A drone's six arm tubes are each gripped at two places between two flat hub plates. Design the piece that does the gripping; the same piece serves above and below the tube.

Datum: the tube's axis is X, Z is up, and the origin is at the middle of the grip.
- Tube: 25 mm outside, thin-walled laminate that must not be crushed. At the inner grip it ends 8 mm from the origin.
- Hub plates: inner faces at z = ±15.5 mm.
- M3 bolts pass through both plates at y = ±16 mm. At the inner grip a third, at y = 0, also pins the tube.
- Load: up to 460 N across the tube at touchdown. The grip must not slacken with time.
- Room: y within ±22 mm, short of the winch's ratchet, which stands beside one of the outer grips.
- Outdoors, in showers.
- 576 a year.

The grip has to last, and a plastic block would creep under the bolts, so this is 6061, sawn to length, milled and anodised.

The block is 40 mm wide and 8 mm along the tube. That spreads 460 N over 25 × 8 mm, or 2.3 MPa, which is gentle on the laminate. It fits the 8 mm of tube inboard of the inner grip with 4 mm to spare.

Each half begins 0.5 mm off the tube's axis and ends at the plate, so it is 15 mm high. The 1 mm left between two halves lets the bolts squeeze the tube before the halves can meet. Above the tube 3 mm of metal remains.

The bolts can press far harder than a landing. At the usual 1.2 N m an M3 pulls about 2 kN, so two put 20 MPa on the tube and 250 MPa into its 1 mm wall, which would crush it. Tighten them to only 0.2 N m beyond the lock nut's own drag. Two then pull about 670 N, still more than the 460 N, and the three at the inner grip put about 63 MPa into the wall.

The bolt holes are a close 3.2 mm and leave 1.9 mm of metal to the bore at its widest. Every piece has the middle hole, though only the inner grips use it, so one part fits all 24 places.

The model, in FreeCAD:

```python
"""Root clamp. One half; the tube lies along X."""

import FreeCAD as App
import Part
from FreeCAD import Vector

M3_CLOSE = 3.2
CLAMP_W, CLAMP_H, CLAMP_T, CLAMP_BOLT = 40, 15, 8, 16
CLAMP_GAP = 0.5  # each half stops this short of the tube's axis, so that the bolts squeeze
TUBE_D = 25

clamp = Part.makeBox(CLAMP_T, CLAMP_W, CLAMP_H, Vector(-CLAMP_T / 2, -CLAMP_W / 2, CLAMP_GAP))
clamp = clamp.cut(Part.makeCylinder(TUBE_D / 2, 2 * CLAMP_T, Vector(CLAMP_T, 0, 0), Vector(-1, 0, 0)))
for y in (-CLAMP_BOLT, 0, CLAMP_BOLT):
    clamp = clamp.cut(Part.makeCylinder(M3_CLOSE / 2, CLAMP_H + 2 * CLAMP_GAP, Vector(0, y, 0)))

result = clamp.removeSplitter()
Part.show(result)
```
